A gate ram pulls on its pillar through this part. It stands on a wall plate 120 x 63 mm; take the plate's face as datum. The pivot's axis runs parallel to that face, 33 mm from it. There the part holds a bronze bush, 12 mm outside, with a 1.5 mm flange. A fork closes round it with its legs 12 mm apart, touching only the bush, and swings through about 190° in all. The fork is free inside for 60 mm from the pivot.

Installers find pillars that do not suit the template, so they should be able to move the pivot sideways by about 20 mm without a new bracket.

The ram loads the pivot with 3,000 N at peak and 5,000 N in a stall, in any direction square to the pivot. It lives outdoors. 16,000 a year are needed.

This can be a flat piece, so I laser-cut it from 10 mm S235, weld its foot to the plate and zinc-plate both together. At 10 mm it fits between the legs with the bush's flange on one side and 0.5 mm to spare on the other.

The side shift comes from two 12 mm holes, 22 mm apart, both 33 mm from the foot; the bush goes into the one that suits. That makes the arm 50 mm wide, with 10 mm of steel between the holes and 8 mm outside them. The width also carries the bending: 5,000 N × 33 mm on 10 × 50²/6 mm³ is 40 MPa at the weld. The bush is a press fit, and a laser-cut hole in 10 mm plate is too tapered and inexact to hold it, so both holes are cut 0.5 mm undersize and reamed to 12 H7 before plating.

Beyond the holes the nose reaches 22 mm. Its corners are rounded to 8 mm, and even the far one stays within the fork's 60 mm as it swings.

The model, in CadQuery:

```python
"""Post arm. Its foot, on y = 0, is welded to the plate; two holes give a choice of mounting offset."""

import cadquery as cq

PIVOT_HOLE_D = 9.1
FORK_GAP = 12
POST_ARM_W, POST_ARM_T, POST_ARM_REACH, POST_ARM_NOSE, POST_ARM_PITCH, POST_ARM_CORNER = 50, 10, 33, 22, 22, 8
POST_BUSH = (PIVOT_HOLE_D, 12, FORK_GAP, 16, 1.5)

arm = (
    cq.Workplane("XY")
    .box(POST_ARM_W, POST_ARM_REACH + POST_ARM_NOSE, POST_ARM_T, centered=(True, False, False))
    .edges("|Z and >Y")
    .fillet(POST_ARM_CORNER)
)

holes = (
    cq.Workplane("XY", origin=(0, POST_ARM_REACH, 0))
    .rarray(POST_ARM_PITCH, 1, 2, 1)
    .circle(POST_BUSH[1] / 2)
    .extrude(POST_ARM_T)
)

result = arm.cut(holes)
```
